A small tracked robot works in mud and under drips, and this part closes the joint between its hull and a removable 2 mm aluminium lid. The hull's flat rim is 266 × 132 mm outside, with an opening of 242 × 100 mm inside it. Ten nut heads, 9 mm across and 1 mm high, stand on the rim and are the lid's hard seats. Measured from the hull's centre they lie at x = 0, ±52 and ±104 mm, y = ±58 mm. Round each of them the rim keeps a lobe of 12 mm radius, which reaches into the opening. No screws hold the lid along its two short ends. An antenna jack with an 8 mm hexagon hangs under the lid at x = 120, y = 43 mm and must stay free; a round notch of 11 mm diameter in the rim, on the same centre, makes room for it and reaches out to x = 125.5 mm. The lid comes off for repairs; 200 robots are built a year.

The lid stops 1 mm above the rim, so the seal has to fill that gap with light pressure. I use self-adhesive closed-cell EPDM foam, 1.5 mm thick, which the nut heads let the lid squeeze by a third. It is laser-cut in one piece, since a joint at a corner would be a leak.

The band is only 5 mm wide. Across a short end, between the screw rows, it covers about 5 × 116 = 580 mm². The foam must be a soft grade, 14 to 35 kPa at a quarter squeezed. At a third that is up to about 50 kPa, which pushes the lid up with some 29 N, and a wider band would bow the unscrewed ends more. It also stays clear of the antenna jack.

Holes of 9.5 mm clear the nut heads. Lobes of 8 mm radius carry the foam round the inside of each nut, so water that creeps out between lid and nut head meets a seal there too. This part does not seal the nuts' threads. The outline stays 0.5 mm inside the rim, so no foam sticks out.

The part in CadQuery (millimetres):

```python
"""Deck gasket. A narrow band, so that it doesn't bow the deck between the screws."""

import cadquery as cq

LEFT, RIGHT = -1, 1
SIDES = (LEFT, RIGHT)
HULL_L = 266
HULL_W = 132
HATCH_R = 2
GASKET_T, GASKET_W, GASKET_INSET, GASKET_HOLE, GASKET_LOBE = 1.5, 5, 0.5, 9.5, 8  # sponge, squeezed by a third when the deck seats on the nuts' heads
DECK_R = 2
DECK_SCREW_PITCH, DECK_SCREW_Y = 52, 58
DECK_SCREWS = [(k * DECK_SCREW_PITCH, side * DECK_SCREW_Y) for side in SIDES for k in range(-2, 3)]


def hatch(length, width, lobe):
    """The opening in the gasket, which leaves a lobe round each nut."""
    lobes = cq.Workplane("XY").pushPoints(DECK_SCREWS).circle(lobe).extrude(GASKET_T)
    return (
        cq.Workplane("XY")
        .rect(length, width)
        .extrude(GASKET_T)
        .edges("|Z")
        .fillet(HATCH_R)
        .cut(lobes)
    )


length, width = HULL_L - 2 * GASKET_INSET, HULL_W - 2 * GASKET_INSET
screw_holes = cq.Workplane("XY").pushPoints(DECK_SCREWS).circle(GASKET_HOLE / 2).extrude(GASKET_T)
gasket = (
    cq.Workplane("XY")
    .rect(length, width)
    .extrude(GASKET_T)
    .edges("|Z")
    .fillet(DECK_R)
    .cut(hatch(length - 2 * GASKET_W, width - 2 * GASKET_W, GASKET_LOBE))
    .cut(screw_holes)
)

result = gasket
```
